The drive of a robot track hangs on a sliding mount under the carriage plate, and the play between its pinion and the rack is set by shifting that mount up to 3 mm either way. This part is the fixed point that the mount is pushed and pulled from. The mount's side face stands 30 mm from the line of two M8 threads in the plate's underside, which are 24 mm apart and parallel to that face. The mount has an M8 thread in the face, 32 mm to one side of the middle between them and 8 mm below the plate; at the same height, 32 mm to the other side, it offers plain steel to push on. Drive and mount weigh about 30 kg. Separate clamp screws hold them in service. A fitter works from the side with hand tools, and 100 a year are wanted.

One screw pushes and one pulls, so the mount can be moved finely both ways and locked between them before it is clamped. Both work from a single block of bright C45 bar, 25 x 20 mm and 90 mm long. The bar needs little more than sawing and drilling from two sides. C45 stands up better than mild steel to a thread that is turned under load at every setting.

The push screw has an M8 thread through the full 25 mm. The pull screw passes through a plain 9 mm hole on the other side and screws into the mount. Both lie 8 mm below the plate, level with the mount's own thread.

Two M8 screws in counterbores 9 mm deep fix the block, with their heads sunk out of the way. They sit 12 mm to each side of the middle, which leaves 9 mm of steel between a counterbore and the push screw's thread. The block's face stays 17.5 mm from the mount, ample for 3 mm of shift.

CAD program (CadQuery, mm):

```python
"""Adjuster block."""

import cadquery as cq

CLEAR = {3: 3.4, 4: 4.5, 5: 5.5, 6: 6.6, 8: 9, 10: 11, 12: 13.5, 20: 24}
SINK = {6: (11, 7), 8: (14, 9), 12: (20, 13)}  # counterbore: across, deep
ADJUSTER_W = 25
ADJUSTER_L = 90
ADJUSTER_H = 20
ADJUSTER_FIX, ADJUSTER_Y, ADJUSTER_DROP = 12, 32, 8  # its fixing screws; the push and pull screws, and their axis under the plate

block = (
    cq.Workplane("XY", origin=(0, 0, -ADJUSTER_H))
    .box(ADJUSTER_W, ADJUSTER_L, ADJUSTER_H, centered=(True, True, False))
    .faces("<Z")
    .workplane(origin=(0, 0, -ADJUSTER_H))
    .pushPoints([(0, s * ADJUSTER_FIX) for s in (-1, 1)])
    .cboreHole(CLEAR[8], SINK[8][0], SINK[8][1])
)
for y, d in ((-ADJUSTER_Y, 8), (ADJUSTER_Y, CLEAR[8])):  # the push screw's thread; the pull screw passes
    block = block.cut(
        cq.Workplane("YZ")
        .center(y, -ADJUSTER_DROP)
        .circle(d / 2)
        .extrude(ADJUSTER_W, both=True)
    )

result = block
```
